Design the head of a hydraulic ram that pushes on a tilting plate without being joined to it. Zero is the contact point with the plate level; heights count downwards. The plate carries a hard, flat pad, 48 mm across, centred over the ram. The pad's face passes through the plate's pivot, 130 mm to the side, and tilts ±15°. The ram stays upright and follows.

The ram's plunger is 25 mm thick, with its end face at 15 mm and an M10 thread 17 mm deep. A coil spring round the ram, 62 mm outside and 49 inside, presses up against the head at 11 mm with up to 1 kN, and must stay centred. It has 13.3 N/mm, and is 168 mm long when free and 152 mm with the plate level. Contact force reaches 4.5 kN, and the contact slides as the plate tilts. Oil mist and dust are possible; nobody will grease it. We build 600 a year.

The contact has to roll and slide over a tilting flat, so the head is a ball-shaped crown. Its radius is a compromise. At R60 the contact wanders 20.7 mm from the pad's centre at full tilt, inside the pad's 24 mm. At R80 it would wander 26 mm and run off. At R30 the contact pressure would rise from about 1.5 to 2.3 GPa.

Even 1.5 GPa needs a hard surface, so I turn the cap from C45, induction harden the crown and grind it.

The flange is 62 mm across, as wide as the spring that bears under it. A spigot of 48 mm, 4 mm high, centres the spring with 0.5 mm of play all round and rests on the plunger's face. The M10 stud is 14 mm long, so it doesn't bottom in its hole, and an undercut of 7.8 mm lets the spigot seat fully.

A spring 168 mm long when free doesn't stay centred over the whole tilt. The rising head lifts 32.7 mm, but that spring is slack after 16 mm, so the spigot ends up 12.7 mm clear of it. The spring can then shift and catch the spigot's edge on the way back. So I ask the spring's designer for one 188 mm long when free, with the same rate and diameters. That one is still compressed by 3.3 mm at the top, and presses with 0.97 kN when the head has sunk by its full 37 mm, within the 1 kN. Flange and spigot suit it as they are. The model shows only the head, without a spring.

The model, in OpenSCAD:

```openscad
// Ram cap.

$fn = 128;

LEAD_IN = 0.5;
CAP_CROWN = 60;
CAP_D = 62;
CAP_T = 11;
CAP_SPIGOT_D = 48;
CAP_SPIGOT = 4;
CAP_STUD = 10;
CAP_STUD_L = 14;
CAP_RELIEF_D = 7.8;
CAP_RELIEF = 3;

stud_top = -CAP_T - CAP_SPIGOT;
stud_end = stud_top - CAP_STUD_L;
stud_chamfer = 2 * LEAD_IN;

// Spherical crown, from the axis out to the rim
crown_angle = asin(CAP_D / 2 / CAP_CROWN);
crown_steps = 32;
crown = [
    for (i = [0 : crown_steps])
        let (a = crown_angle * i / crown_steps)
            [CAP_CROWN * sin(a), CAP_CROWN * (cos(a) - 1)]
];

rotate_extrude()
    polygon(concat(crown, [
        [CAP_D / 2, -CAP_T],
        // spigot
        [CAP_SPIGOT_D / 2, -CAP_T],
        [CAP_SPIGOT_D / 2, stud_top],
        // relief
        [CAP_RELIEF_D / 2, stud_top],
        [CAP_RELIEF_D / 2, stud_top - CAP_RELIEF],
        // stud
        [CAP_STUD / 2, stud_top - CAP_RELIEF],
        [CAP_STUD / 2, stud_end + stud_chamfer],
        [CAP_STUD / 2 - stud_chamfer, stud_end],
        [0, stud_end]
    ]));
```
